This frame holds a mask aligner's loose mask holder still above the wafer. It spans two upright walls, 420 mm apart, which begin 154 mm in front of the wafer's axis. Datum: that axis and the holder's seat.

The 3 kg holder slides in by hand from the front until centred on the axis. Its flange, 268 x 306 x 8.5 mm, rests on the seat; its body, 234 mm wide, hangs 8 mm below. A 210 mm light beam passes through.

Objectives come down to 27 mm above the seat; the chuck's rim rises to 11.4 mm below it.

Two air cylinders at (±126, −134) press the flange down with 56 N each. Their tips reach from 8.5 to 13.5 mm below the cylinders' mounting face. M8 x 16 spring plungers at (±126, 137) add 36 N each. Wafer contact pushes up with 157 N at the centre. Clean room; 50 a year.

The holder must slide in freely, then stay put under 157 N from below. I mill the frame in one piece from 6061-T6 plate and anodise it, so no joint lies between seat and walls.

A slot 270 mm wide and 9 mm high leaves the flange 1 mm at each side and 0.5 mm above. Below it, a 236 mm channel passes the holder's body and leaves ledges 17 mm wide. A disc cutter reaches in over them.

The frame is 31 mm thick. The 10 mm under the seat stays clear of the chuck. The 12 mm roof puts the flange 12.5 mm below the cylinders' face, within their reach, and holds the plungers' threads. At the rear, half the load is 78 N, against 2 x 36 + 15 = 87 N from plungers and weight.

Holes for two 6 mm pins set the holder's rear stop. The 224 mm square window clears the beam by 7 mm. Three M6 screws hold each side.

CAD program (build123d, mm):

```python
"""Mask frame.

Sizes count from the machine's planes: the wafer's axis is at x = 0, y = 160, and the holder's seat at z = 978; y grows to the rear.
The finished solid has its origin in the middle of its underside, 10.5 mm behind that axis and 10 mm below the seat.
"""

from copy import copy
from build123d import *

UP = (0, 0, 1)
DOWN = (0, 0, -1)
RIGHT = (1, 0, 0)
BACK = (0, 1, 0)
ORIGIN = (0, 0, 0)
SIDES = (-1, 1)
CUT = Mode.SUBTRACT
PITCH = {3: 0.5, 4: 0.7, 5: 0.8, 6: 1, 8: 1.25, 12: 1.75}
SCREW_LENGTHS = (6, 8, 10, 12, 16, 20, 25, 30, 35, 40, 45, 50, 55, 60, 65, 70)


class Span:
    """The room that a piece takes: (from, to) along each axis, or one number for that much to both sides."""

    def __init__(self, x, y, z):
        self.x, self.y, self.z = (tuple(sorted(a)) if isinstance(a, tuple) else (-a, a) for a in (x, y, z))
        (self.x0, self.x1), (self.y0, self.y1), (self.z0, self.z1) = self.x, self.y, self.z
        self.xm, self.ym, self.zm = (sum(a) / 2 for a in (self.x, self.y, self.z))
        self.size = self.dx, self.dy, self.dz = tuple(b - a for a, b in (self.x, self.y, self.z))
        self.origin = (self.xm, self.ym, self.z0)


class Screws:
    """A pattern of screws. The points lie on the tapped face, way points to the heads, grip is what they clamp, sink the counterbore."""

    def __init__(self, d, points, way, grip, sink=0, bite=None, head="Cap", length=None):
        self.d, self.grip, self.sink, self.head = d, grip, sink, head
        self.length = length or next(n for n in SCREW_LENGTHS if n >= grip + (bite or 1.4 * d))
        self.seats = [facing(point, way) for point in points]

    def on(self, *places):
        """The same pattern at each of these places."""
        moved = copy(self)
        moved.seats = [place * seat for place in places for seat in self.seats]
        return moved


def facing(point, way, across=None):
    """A place whose z axis points that way."""
    return Plane(point, x_dir=across or (BACK if abs(Vector(way).normalized().X) > 0.999 else Vector(way).cross(Vector(RIGHT)).cross(Vector(way))), z_dir=way).location


def grid(xs, ys, zs):
    many = lambda a: a if isinstance(a, (tuple, list, range)) else (a,)
    return [(x, y, z) for x in many(xs) for y in many(ys) for z in many(zs)]


def pair(half, middle=0):
    return (middle - half, middle + half)


def at(span):
    return Pos(span.origin)


TABLE = Span((-623, 550), (-40, 960), (668, 730))
CYLINDER_DEAD = 35
CYLINDER_ROD = 6
SHORT_STROKE = 5
CYLINDER_HOLES = [(-8, -8, 0), (8, 8, 0)]
CYLINDER_SCREWS = Screws(3, CYLINDER_HOLES, DOWN, CYLINDER_DEAD + SHORT_STROKE)
DOWEL = 6
DOWEL_SEAT = 5.98
WAFER_Y = 160
PLUNGER_D = 8
PLUNGER_LENGTH = 16
WALL = Span((210, 230), (6, 950), (TABLE.z1, 1239))
MASK_FRAME = Span(WALL.x0, (WALL.y0, 335), (968, 999))
MASK_WINDOW, HOLDER_LEDGE = 224, 978
MASK_FRAME_SCREWS = {side: Screws(6, grid(side * WALL.x0, (40, 170, 300), MASK_FRAME.zm), (side, 0, 0), WALL.dx) for side in SIDES}
HOLDER, HOLDER_LAND, HOLDER_FLANGE = Span(134, 153, (0, 16.5)), 117, 8.5
HOLDER_STOPS = grid(pair(125), WAFER_Y + HOLDER.y1 + DOWEL / 2, MASK_FRAME.z1 - 30)
HOLDER_SLOT = Span(HOLDER.x1 + 1, MASK_FRAME.y, (HOLDER_LEDGE, HOLDER_LEDGE + HOLDER_FLANGE + 0.5))
HOLDER_CLAMPS = [facing((side * 126, 26, MASK_FRAME.z1), DOWN, (0, side, 0)) for side in SIDES]
HOLDER_PLUNGERS = [facing((clamp.position.X, 297, HOLDER_SLOT.z1 + 0.5), DOWN) for clamp in HOLDER_CLAMPS]


def about(span):
    """Inside this, sizes count from the machine's planes, and the piece grows about its own origin."""
    return Locations(at(span).inverse())


def outline_face(points):
    """A face through corners (u, v) or (u, v, radius)."""
    with BuildSketch() as sketch:
        with BuildLine():
            Polyline(*[p[:2] for p in points], close=True)
        make_face()
        for u, v, radius in (p for p in points if len(p) > 2 and p[2]):
            fillet(sketch.vertices().sort_by_distance((u, v, 0))[0], radius)
    return sketch.face()


def prism(axis, points, ends, mode=Mode.ADD):
    """An outline extruded along an axis. Its corners are (y, z) along X, (x, z) along Y and (x, y) along Z."""
    plane, way = {"X": (Plane.YZ.offset(ends[0]), RIGHT), "Y": (Plane.XZ.offset(-ends[0]), BACK), "Z": (Plane.XY.offset(ends[0]), UP)}[axis]
    add(Solid.extrude(plane * outline_face(points), Vector(way) * (ends[1] - ends[0])), mode=mode)


def block(span, radius=0, axis="Z", mode=Mode.ADD):
    """A box, with its edges along one axis rounded."""
    (u0, u1), (v0, v1), ends = {"X": (span.y, span.z, span.x), "Y": (span.x, span.z, span.y), "Z": (span.x, span.y, span.z)}[axis]
    if radius:
        prism(axis, [(u0, v0, radius), (u1, v0, radius), (u1, v1, radius), (u0, v1, radius)], ends, mode)
    else:
        blocks([span], mode)


def blocks(spans, mode=Mode.ADD):
    add([Solid.make_box(*s.size, Plane((s.x0, s.y0, s.z0))) for s in spans], mode=mode)


def pocket(span, radius=0, axis="Z"):
    block(span, radius, axis, CUT)


def rod(d, ends, places=(ORIGIN,), way=UP, mode=Mode.ADD):
    """Cylinders from one end to the other, measured from each point that way, or along each place's z axis."""
    places = [p if isinstance(p, Location) else facing(p, way) for p in places]
    add([Solid.make_cylinder(d / 2, ends[1] - ends[0], Plane(p * Pos(0, 0, ends[0]))) for p in places], mode=mode)


def bore(d, ends, places=(ORIGIN,), way=UP):
    rod(d, ends, places, way, CUT)


def tap(*patterns, through=0):
    """Tapped holes for these screws: the thread runs two pitches past the tip and the drill two further, or right through a plate that thick."""
    for screws in patterns:
        pitch = PITCH[screws.d]
        depth = through or screws.length - screws.grip + 2 * pitch
        bore(screws.d, (-depth, 0), screws.seats)
        if not through:
            bore(screws.d - pitch, (-depth - 2 * pitch, -depth), screws.seats)


f = MASK_FRAME
with BuildPart() as part, about(f):
    block(f)
    pocket(Span(HOLDER_LAND + 1, f.y, (f.z0, HOLDER_LEDGE)))
    pocket(HOLDER_SLOT)
    pocket(Span(MASK_WINDOW / 2, pair(MASK_WINDOW / 2, WAFER_Y), f.z), 30)
    bore(DOWEL_SEAT, (-1, 30), HOLDER_STOPS)
    bore(CYLINDER_ROD + 0.5, (0, f.z1 - HOLDER_SLOT.z1), HOLDER_CLAMPS)
    bore(PLUNGER_D, (-PLUNGER_LENGTH, 1), HOLDER_PLUNGERS)
    tap(*MASK_FRAME_SCREWS.values(), CYLINDER_SCREWS.on(*HOLDER_CLAMPS))

result = part.part
```
